A small motor drives the corner brush of a robot vacuum through three pairs of gears, and this is the first pinion, fixed to the motor's shaft. The shaft is 2 mm across, knurled, and ends 7.7 mm from the motor's face; the mounting plate takes up the first 2 mm.

Its mate is an acetal gear with 40 teeth of module 0.5, 20° and shifted −0.3, on a shaft 13 mm away, with its teeth from 4.5 to 7.5 mm above the motor's face. The pinion runs at 6,000 rpm in a greased, closed case. When the brush jams it must pass 5 mN m without slipping. 50,000 a year.

The centre distance leaves 12 teeth: 0.5 × (12 + 40) / 2 = 13 mm. So few would be undercut, so they are shifted by +0.3, which matches the mate's −0.3 and also thickens the roots.

Load hardly matters here. 5 mN m at a 3 mm radius is 1.7 N, under 4 MPa at the root. Noise and wear at 6,000 rpm matter more, so I mould it in nylon, which runs quietly against acetal.

The grip on the shaft sets the length. The mate needs only 3 mm, but I make the pinion 4.4 mm long, from 3.3 mm above the motor's face to the shaft's tip, for more knurl to hold. The bore is 1.94 mm, a press fit of 0.06, with a lead-in at the motor end. About 1.5 mm of nylon remains between bore and tooth root, so pressing shouldn't split it.

The part in FreeCAD (millimetres):

```python
"""Side pinion. The motor's face is at z = 51.5, and its shaft points toward +z."""

import FreeCAD as App
import Part
from FreeCAD import Vector
from math import acos, cos, degrees, pi, radians, sin, tan


def polar(r, angle):
    return r * cos(radians(angle)), r * sin(radians(angle))


LEAD_IN = 0.3
SHIFT, BACKLASH = 0.3, 0.07
SIDE_STAGE = (0.5, 12, 40)
SIDE_LEVEL = 56
SIDE_FACE = 3


def closed(arcs):
    """A face through (start, middle, end) arcs and the straight lines between them."""
    edges = []
    for (a, middle, b), following in zip(arcs, arcs[1:] + arcs[:1]):
        edges.append(Part.Arc(a, middle, b).toShape())
        edges.append(Part.LineSegment(b, following[0]).toShape())
    return Part.Face(Part.Wire(edges))


def teeth(module, count, shift):
    """Involute spur teeth, 20 degrees, with one tooth along x."""
    pitch = module * count / 2
    base, tip, root = pitch * cos(radians(20)), pitch + module * (1 + shift), pitch - module * (1.25 - shift)
    involute = lambda r: tan(acos(min(1, base / r))) - acos(min(1, base / r))
    half = lambda r: degrees((pi * module / 2 + 2 * shift * module * tan(radians(20)) - BACKLASH) / (2 * pitch) + involute(pitch) - involute(r))
    flank = [root, (max(root, base) + tip) / 2 - 0.2 * module, tip]
    arcs = []
    for k in range(count):
        arcs.append(tuple(Vector(*polar(r, 360 * k / count - half(r)), 0) for r in flank))
        arcs.append(tuple(Vector(*polar(r, 360 * k / count + half(r)), 0) for r in flank[::-1]))
    return closed(arcs)


def bore(d, mouth, floor):
    """A hole with a lead-in."""
    hole = Part.makeCylinder(d / 2, floor - mouth, Vector(0, 0, mouth))
    lead_in = Part.makeCone(d / 2 + LEAD_IN, d / 2 - LEAD_IN, 2 * LEAD_IN, Vector(0, 0, mouth))
    return hole.fuse(lead_in)


stage = SIDE_STAGE
z0 = SIDE_LEVEL - 1.2
z1 = SIDE_LEVEL + SIDE_FACE + 0.2
shaft = 2

part = teeth(stage[0], stage[1], SHIFT).extrude(Vector(0, 0, z1 - z0))
part.translate(Vector(0, 0, z0))
part = part.cut(bore(shaft - 0.06, z0, z1 + 1))

result = part.removeSplitter()
Part.show(result)
```
